- Carries drive along a robot's forearm, from a gear at the elbow to a gear unit at the wrist.
- The two hubs face each other 602 mm apart. Each has an inner involute spline, module 1, 43 teeth, 20° pressure angle, Ø41 inside and Ø45.3 at the roots. Datum: the elbow hub's end face.
- The elbow hub's spline is 35 mm long; behind it a Ø47 recess is free to 50 mm from the datum. The wrist hub's spline is 72 mm long.
- Small errors of alignment and length must do no harm.
- A separate Ø32 shaft spins inside this one. Outside, Ø80 is free between the hubs.
- Torque up to 40 N m, speed up to 2,460 rpm.
- 1,500 pieces a year.

Strength is easy here; fit and float set the shape. The piece is 42CrMo4 tube, 45 × 35 mm and 682 mm long. The bore leaves 1.5 mm round the inner shaft.

Both ends carry a hobbed spline, 30 mm long, that slides in its hub. The Ø45 body is too large for the Ø41 hubs, so its shoulders keep the tube in place, with 1 mm of float at each end.

Between spline and shoulder the tube is turned down to Ø40 for 11 mm, which gives the hob its run-out and clears the hub. This is the weakest section: 40 N m there makes about 8 MPa of shear. As a simply supported beam the tube would whirl near 15,000 rpm, far above its speed.

CAD program (CadQuery, mm):

```python
"""R tube. z runs toward the wrist from the tube's elbow end, which sits 40 mm inside the elbow hub's end face (the datum)."""

import math
import cadquery as cq

FOREARM_LENGTH = 1225
LEAD = 0.5  # lead-in chamfer
BACKLASH = 0.02  # modules, taken off each tooth


def sin(angle):
    return math.sin(math.radians(angle))


def cos(angle):
    return math.cos(math.radians(angle))


def tan(angle):
    return math.tan(math.radians(angle))


REDUCER_LENGTH = 82
MODULE, TEETH, SPLINE_WIDTH = 1, 43, 30
SPLINE_RELIEF = 11


def tip_d(module, teeth):
    return module * (teeth + 2)


def relief_d(module, teeth):
    return module * (teeth - 3)


GEAR_X = 248
WRIST_BACK = -208


def half_tooth(module, teeth, r, backlash):
    """Half the angle of a 20 degree involute tooth at radius r."""
    def involute(angle):
        return math.degrees(tan(angle)) - angle

    base = module * teeth / 2 * cos(20)
    return (90 - math.degrees(backlash)) / teeth + involute(20) - involute(math.degrees(math.acos(min(base / r, 1))))


def tooth_gaps(module, teeth, width):
    """The gaps of a spur gear or spline from z = 0 upward; a tooth stands on +x."""
    pitch_r = module * teeth / 2
    root, tip = pitch_r - 1.25 * module, pitch_r + 1.1 * module
    foot = max(pitch_r * cos(20), pitch_r - module)
    flank = []
    for r in (foot, pitch_r, tip):
        a = 180 / teeth - half_tooth(module, teeth, r, BACKLASH)
        flank.append((r * cos(a), r * sin(a)))
    other = [(x, -y) for x, y in flank]
    floor = flank[0][1] * root / foot - 0.12 * module
    gap = (
        cq.Workplane("XY")
        .moveTo(*flank[0])
        .threePointArc(flank[1], flank[2])
        .lineTo(tip + module, 0)
        .lineTo(*other[2])
        .threePointArc(other[1], other[0])
        .lineTo(root, -floor)
        .lineTo(root, floor)
        .close()
        .extrude(width)
        .val()
    )
    return (
        cq.Workplane("XY")
        .polarArray(0, 180 / teeth, 360, teeth)
        .eachpoint(lambda loc: gap.moved(loc))
    )


WRIST_HUB_END = 85
END_FLOAT = 1
SHAFT_D, SHAFT_BORE = 45, 35
SHAFT_STOP = FOREARM_LENGTH + WRIST_BACK - REDUCER_LENGTH
SHAFT_START = GEAR_X + WRIST_HUB_END + END_FLOAT - SPLINE_RELIEF - SPLINE_WIDTH
SHAFT_LENGTH = SHAFT_STOP - END_FLOAT + SPLINE_RELIEF + SPLINE_WIDTH - SHAFT_START

d, relief, shoulder_at = tip_d(MODULE, TEETH), relief_d(MODULE, TEETH), SPLINE_WIDTH + SPLINE_RELIEF

# every outer and bore edge gets a lead-in; the relief corners stay sharp
shaft = (
    cq.Workplane("XZ")
    .polyline([
        (SHAFT_BORE / 2, 0),
        (d / 2, 0),
        (d / 2, SPLINE_WIDTH),
        (relief / 2, SPLINE_WIDTH),
        (relief / 2, shoulder_at),
        (SHAFT_D / 2, shoulder_at),
        (SHAFT_D / 2, SHAFT_LENGTH - shoulder_at),
        (relief / 2, SHAFT_LENGTH - shoulder_at),
        (relief / 2, SHAFT_LENGTH - SPLINE_WIDTH),
        (d / 2, SHAFT_LENGTH - SPLINE_WIDTH),
        (d / 2, SHAFT_LENGTH),
        (SHAFT_BORE / 2, SHAFT_LENGTH),
    ])
    .close()
    .revolve(360, (0, 0, 0), (0, 1, 0))
    .edges("%CIRCLE")
    .filter(lambda e: abs(e.radius() - relief / 2) > 0.1)
    .chamfer(LEAD)
)

gaps = tooth_gaps(MODULE, TEETH, SPLINE_WIDTH)
result = shaft.cut(gaps).cut(gaps.translate((0, 0, SHAFT_LENGTH - SPLINE_WIDTH)))
```
